A small coreless motor in a toy aircraft drives an acetal wheel at up to 35,000 rpm and 1.65 mN m, and needs a driving gear for its 1 mm knurled shaft, which sticks out 4.3 mm. The wheel has 62 teeth of module 0.3 and 20 degrees, shifted by -0.35 and already thinned by 0.1 mm for backlash, with a 2 mm face that can rise 0.3 mm in flight, at 10.8 mm centres. The gear goes in with the motor through a 6 mm hole, runs dry in some dust, and is needed 1,200,000 times a year.

The centres fix the tooth count: 2 x 10.8 / 0.3 = 72, less 62, leaves 10. So few teeth would be undercut, so I shift them outward by 0.35 module, which matches the wheel and thickens their roots. That gives 3.81 mm over the tips and 2.46 mm at the roots.

It is moulded in nylon, which runs dry on acetal. The tooth force is 1.65 / 1.5 = 1.1 N.

The bore is 0.97 mm, a 0.03 mm press on the shaft, with about 0.75 mm of wall to the tooth roots. A small cone at one end leads the shaft in. The face is 3 mm long, so the wheel's 2 mm stays fully in mesh when lift raises it. The teeth have no thinning of their own, since the wheel provides the backlash.

The part in CadQuery (millimetres):

```python
"""Pinion."""

import math
import cadquery as cq

MODULE = 0.3
PINION_TEETH = 10
SHIFT = 0.35
PINION_H = 3
PINION_BORE = 0.97


def gear_outline(teeth, shift, backlash):
    """Involute teeth of 20 degrees, the first of them on +x."""
    pressure, pitch = math.radians(20), MODULE * teeth / 2
    base, tip, root = pitch * math.cos(pressure), pitch + MODULE * (1 + shift), pitch - MODULE * (1.25 - shift)
    thick = (MODULE * (math.pi / 2 + 2 * shift * math.tan(pressure)) - backlash) / (2 * pitch) + math.tan(pressure) - pressure
    middle = (base + tip) / 2
    step = 2 * math.pi / teeth

    def polar(radius, angle):
        return radius * math.cos(angle), radius * math.sin(angle)

    def point(tooth, side, radius):
        roll = math.acos(min(base / radius, 1))
        return polar(radius, tooth * step + side * (thick - math.tan(roll) + roll))

    outline = cq.Workplane("XY").moveTo(*point(0, -1, root))
    for i in range(teeth):
        outline = (
            outline.lineTo(*point(i, -1, base))
            .threePointArc(point(i, -1, middle), point(i, -1, tip))
            .lineTo(*point(i, 1, tip))
            .threePointArc(point(i, 1, middle), point(i, 1, base))
            .lineTo(*point(i, 1, root))
            .threePointArc(polar(root, (i + 0.5) * step), point(i + 1, -1, root))
        )
    return outline.close()


# The bore widens at 30 degrees over its top 0.2
bore = (
    cq.Workplane("XZ")
    .polyline([
        (0, 0),
        (PINION_BORE / 2, 0),
        (PINION_BORE / 2, PINION_H - 0.2),
        (PINION_BORE / 2 + 0.2 * math.tan(math.radians(30)), PINION_H),
        (0, PINION_H),
    ])
    .close()
    .revolve(360, (0, 0), (0, 1))
)

result = gear_outline(PINION_TEETH, SHIFT, 0).extrude(PINION_H).cut(bore)
```
